This part carries up to 130 N m at 100 rpm from a gearbox inside a crawler's hull to the track sprocket outside. Measured outward from the hull's outer face, the gearbox's 25 mm hollow shaft runs from −98 to −10 mm, two 6205 bearings (25 × 52 × 15) occupy −8.8 to 6.2 and 51 to 66, a loose seal sleeve of 25 mm bore fills 66 to 89, and the sprocket's 25 mm aluminium hub reaches from 89 to 126, where it must be held endways; both hubs have keyways for 8 × 7 mm keys, 3.3 mm deep. The track pulls sideways with 2.2 kN at 115 mm, shocks and reversals are frequent, and 100 are needed a year.

The highest stress is at the outer bearing. There 2.2 kN acts on a 56.5 mm overhang, giving 124 N m, or about 81 MPa in 25 mm. With 42 MPa of torsional shear the combined stress is about 110 MPa, which C45 carries without heat treatment.

The shaft is 215 mm long and turned from both ends. A 31 mm collar between the bearings locates both of them. Their seats are 25.01 mm for a firm fit. The ends are 24.98 mm, so the bearings slide over them and the hubs go on by hand.

Two keyways, 32 mm long and 4 mm deep, are milled in line. At peak torque the key presses on the aluminium hub with about 145 MPa. 6061-T6 yields at about 240 MPa, so it bears a steady push. But the hub has 0.02 to 0.04 mm of play on the 24.98 mm end, and frequent shocks and reversals would hammer its keyway wide. The key and the sliding fit alone are therefore not enough, so the sprocket is bonded on with retaining compound, which fills the gap and needs only about 4 MPa of shear to carry 130 N m. Zinc and aluminium slow its cure, so an activator goes on first, and the end screw is tightened before the compound sets. Heat and a puller take the sprocket off again.

The shaft stops 1 mm short of the hub's outer seat. A screw in its M8 end thread, with a washer, therefore clamps the sprocket and not the shaft. Zinc plating protects it.

The model, in FreeCAD:

```python
"""Drive shaft."""

import FreeCAD as App
import Part
from FreeCAD import Vector

PITCH = {3: 0.5, 4: 0.7, 5: 0.8, 6: 1, 8: 1.25, 10: 1.5}  # ISO coarse threads
LEAD = 0.5  # chamfer on the collar's edges
TIGHT = 0.02  # the keyways are this much narrower than their keys
END_PLAY = 0.2
TRACK_Y = 305
BEARINGS = {"6001": (12, 28, 8, 17.1), "6203": (17, 40, 12, 24.4), "6205": (25, 52, 15, 33.6)}  # ISO 15: bore, outside, width, over the inner ring
HUB_OUT = 20
HUB_WELL = 9
SHAFT_D = 25
SHAFT_COLLAR_D = 31
SHAFT_IN_Y = 100
SHAFT_SEAT_D, SHAFT_END_D = SHAFT_D + 0.01, SHAFT_D - 0.02  # k6 under the bearings, g6 in gearbox and sprocket; the sprocket is bonded on with retaining compound
KEY_L = 32
KEY_W = 8
KEY_SINK = 4
KEYS_Y = (138, 296)
HOUSING_SPIGOT = 9
HOUSING_SHOULDER = 66
HULL_Y = 190


def half(*corners):
    """Half a section through the z axis. A corner is (diameter, z), or (diameter, z, chamfer)."""
    points = [Vector(c[0] / 2, 0, c[1]) for c in corners]
    outline = []
    for i, c in enumerate(corners):
        if len(c) == 3:
            for neighbour in (points[i - 1], points[(i + 1) % len(points)]):
                outline.append(points[i] + (neighbour - points[i]).normalize() * c[2])
        else:
            outline.append(points[i])
    return Part.Face(Part.makePolygon(outline + outline[:1]))


def tapped(size, depth):
    """A blind tapped hole down from z = 0, with the room that its tap needs."""
    core, floor = size - PITCH[size], -depth - 2 * PITCH[size]
    section = half((0, 0), (size, 0), (size, -depth), (core, -depth), (core, floor), (0, floor - 0.3 * core))
    return section.revolve(Vector(0, 0, 0), Vector(0, 0, 1), 360)


def keyway(z):
    """The room for a key along the shaft, centred at height z."""
    x, r = SHAFT_D / 2 - KEY_SINK, (KEY_W - TIGHT) / 2
    low, high = z - KEY_L / 2 + r, z + KEY_L / 2 - r
    outline = Part.Wire([
        Part.LineSegment(Vector(x, r, low), Vector(x, r, high)).toShape(),
        Part.Arc(Vector(x, r, high), Vector(x, 0, high + r), Vector(x, -r, high)).toShape(),
        Part.LineSegment(Vector(x, -r, high), Vector(x, -r, low)).toShape(),
        Part.Arc(Vector(x, -r, low), Vector(x, 0, low - r), Vector(x, r, low)).toShape(),
    ])
    return Part.Face(outline).extrude(Vector(KEY_SINK, 0, 0))


SHAFT_COLLAR = (END_PLAY - HOUSING_SPIGOT + BEARINGS["6205"][2], HOUSING_SHOULDER - BEARINGS["6205"][2])  # from the hull's side
SHAFT_END = TRACK_Y + HUB_OUT - HUB_WELL - 1 - HULL_Y

start, (low, high), width = SHAFT_IN_Y - HULL_Y, SHAFT_COLLAR, BEARINGS["6205"][2]
section = half((0, start), (SHAFT_END_D, start, 1), (SHAFT_END_D, low - width - 1), (SHAFT_SEAT_D, low - width), (SHAFT_SEAT_D, low), (SHAFT_COLLAR_D, low, LEAD), (SHAFT_COLLAR_D, high, LEAD),
               (SHAFT_SEAT_D, high), (SHAFT_SEAT_D, high + width), (SHAFT_END_D, high + width + 1), (SHAFT_END_D, SHAFT_END, 1), (0, SHAFT_END))
shaft = section.revolve(Vector(0, 0, 0), Vector(0, 0, 1), 360)
for y in KEYS_Y:
    shaft = shaft.cut(keyway(y - HULL_Y))
shaft = shaft.cut(tapped(8, 24).translated(Vector(0, 0, SHAFT_END)))

result = shaft.removeSplitter()
Part.show(result)
```
